This upright joins a load wheel, the mast's pivot and the chassis at each side of a counterbalanced driverless truck. From the wheel's axle line, x runs forward, and z runs up from the ground. The axle's 50 mm spigot sits at x 0, z 105. The wheel presses up with 17 kN, 52 mm outside the upright's outer face. A pivot block, 200 long from x -178 to 22, rests on top at z 800 and brings down about 24 kN, 11 of it weight and 13 the pull of the tie rods that keep the mast from tipping forward; its M12 screws come at x -135 and -10. The chassis floor is 25 thick, its top at z 111, its front edge at x -206, with slots for 40 mm tabs at x -365 and -255. A cross plate stands at x -400. A charging receiver (M6 at x -118 ± 66, z 488 ± 104, lead in the middle) and an M10 lamp at x 0, z 434 go on the outside. Indoor use; 400 a year.

Everything this part joins lies in one upright plane, so it is one flat plate: laser-cut S355, 25 thick. The wheel stands outside the plate and bends it: 17 kN x 64.5 mm to the plate's middle is 1.1 kN m. The weakest level is at the hole for the receiver's lead, where the plate is 228 wide less 30: 1,100,000 / (198 x 25² / 6) = 53 MPa, low for S355.

The thickness also leaves 6.5 mm of metal each side of the M12 threads in the top edge. These are 30 deep.

A foot runs back over the floor to x -400, which gives a long weld, and two tabs place it in the floor's slots. The lower front corner and the inner corner above the foot are rounded at 20. The axle's hole is 50.4, so the spigot slides in before welding. The threads are drilled and tapped once the chassis is welded, so that heat does not shift them. One drawing serves both sides; the holes for receiver and lamp stay empty on one.

The part in FreeCAD (millimetres):

```python
"""A tower, drawn flat: x is the brief's x, y is the brief's z (height from the ground), and z runs through the thickness."""

import FreeCAD as App
import Part
from FreeCAD import Vector

UP = Vector(0, 0, 1)
LEFT = Vector(0, 1, 0)
PITCH = {3: 0.5, 4: 0.7, 5: 0.8, 6: 1, 8: 1.25, 10: 1.5, 12: 1.75, 14: 1.5, 16: 2, 18: 1, 20: 2.5, 22: 1.5}
LAMP_THREAD = 10
TAB_L = 40
TAB_SHORT = 3
A_FLOOR_Z, A_FLOOR_T, A_FLOOR_FRONT = 86, 25, -206
A_FLOOR_TOP = A_FLOOR_Z + A_FLOOR_T
A_SILL_TOP = 206
A_APRON_X = -400
A_TOWER_T = 25
A_TOWER_X = (-178, 22)
A_TOWER_TOP = 800
A_BLOCK_SCREW_XS = (-135, -10)
A_WHEEL_D = 210
A_AXLE_Z = A_WHEEL_D / 2
AXLE_SPIGOT = 50
A_CHARGER_AT = (-118, 488)
A_CHARGER_SCREWS = [(x, z) for x in (-66, 66) for z in (-104, 104)]
A_LOW_LAMP = (0, 434)
A_TOWER_TAB_XS = (-365, -255)


def plate(points, thickness):
    """A plate through corners (x, y) or (x, y, radius)."""
    corners = [Vector(p[0], p[1], 0) for p in points]
    shape = Part.Face(Part.makePolygon(corners + corners[:1])).extrude(UP * thickness)
    for p in points:
        if len(p) > 2:
            middle = Vector(p[0], p[1], thickness / 2)
            edges = [e for e in shape.Edges if e.CenterOfMass.distanceToPoint(middle) < 0.001]
            shape = shape.makeFillet(p[2], edges)
    return shape


def around(centre, points):
    return [(centre[0] + x, centre[1] + y) for x, y in points]


def drill(shape, points, diameter):
    for x, y in points:
        shape = shape.cut(Part.makeCylinder(diameter / 2, 600, Vector(x, y, -300), UP))
    return shape


def bore(shape, at, way, diameter, depth):
    """A hole from a face that looks along way."""
    return shape.cut(Part.makeCylinder(diameter / 2, depth, at, way * -1))


def tap(shape, at, way, size, depth):
    """A blind thread, drilled three pitches deeper."""
    shape = bore(shape, at, way, size, depth)
    return bore(shape, at, way, round(size - PITCH[size], 1), depth + 3 * PITCH[size])


def tabs(xs, z, floor_t, thickness, length=TAB_L):
    """Under the edge of a plate that stands on a floor at height z."""
    return [Part.makeBox(length, floor_t - TAB_SHORT, thickness, Vector(x - length / 2, z - floor_t + TAB_SHORT, 0))
            for x in xs]


rear, front = A_TOWER_X
p = plate([(A_APRON_X, A_FLOOR_TOP), (A_FLOOR_FRONT, A_FLOOR_TOP), (A_FLOOR_FRONT, A_FLOOR_Z), (-80, A_FLOOR_Z), (-50, 58),
           (52, 58, 20), (52, 372), (front, 420),
           (front, A_TOWER_TOP), (rear, A_TOWER_TOP), (rear, 640), (-206, 610), (-206, A_SILL_TOP, 20), (A_APRON_X, A_SILL_TOP)],
          A_TOWER_T)
p = p.multiFuse(tabs(A_TOWER_TAB_XS, A_FLOOR_TOP, A_FLOOR_T, A_TOWER_T)).removeSplitter()
p = drill(p, [(0, A_AXLE_Z)], AXLE_SPIGOT + 0.4)
p = drill(p, around(A_CHARGER_AT, A_CHARGER_SCREWS), 6)
p = drill(p, [A_LOW_LAMP], LAMP_THREAD)
p = drill(p, [A_CHARGER_AT], 30)
for x in A_BLOCK_SCREW_XS:
    p = tap(p, Vector(x, A_TOWER_TOP, A_TOWER_T / 2), LEFT, 12, 30)

result = p
Part.show(result)
```
